Under a robot's lifting deck, a hand opening in the top panel gives access to the plugs of a circuit board. It needs a cover. The datum is the centre of the opening, on the panel's top face.

- Opening: 170 x 88 mm, corners 10 mm.
- M4 threaded posts stand under the panel at x = ±94, y = 0, with clearance holes in the panel above them.
- The cover goes in and out flat, through a deck window of 240 x 117 mm above it. From the datum the window reaches 120 mm to each side, 52 mm to the front and 65 mm to the back.
- The lowered deck leaves at least 25 mm over the panel here.
- Drips of disinfectant may land on it. It carries no load.
- Removed for service only. 100 a year.

Nothing loads this cover, so a flat sheet held by two screws is enough. I rout it from 2 mm black ABS, which stands up to drips and needs no paint. A laser would melt the edges of ABS and give off toxic fumes.

It has to be larger than the opening and smaller than the window it passes through. At 206 x 100 mm it overlaps the opening by 18 mm at each end and 6 mm at front and back, and still clears the window by 17 mm at each end, 2 mm at the front and 15 mm at the back.

The long overlap is at the ends because the posts are there: the 4.5 mm holes sit 9 mm from the lid's edge. With the screw heads it rises little more than 4 mm, well under the lowered deck. The corners are rounded to 10 mm. It is a splash cover without a seal, so standing liquid could creep under it.

The part in CadQuery (millimetres):

```python
"""Service lid."""

import cadquery as cq

SIDES = (1, -1)
CLEAR = {3: 3.4, 4: 4.5, 5: 5.5, 6: 6.6, 8: 9}  # clearance holes


def both(*points):
    """Each point and its twin on the other side of the middle."""
    return [(s * a, b) for a, b in points for s in SIDES]


INSET_T = 2
HAND_WAY_Y = -100
SERVICE_LID = (206, 100)
LID_POSTS = both((94, HAND_WAY_Y))


def slab(w, l, h, r):
    return cq.Workplane("XY").rect(w, l).extrude(h).edges("|Z").fillet(r)


def make_service_lid():
    """It comes out through the deck's window."""
    return (
        slab(*SERVICE_LID, INSET_T, 10)
        .faces(">Z")
        .workplane(origin=(0, 0, INSET_T))
        .pushPoints([(x, 0) for x, _ in LID_POSTS])
        .hole(CLEAR[4])
    )


result = make_service_lid()
```
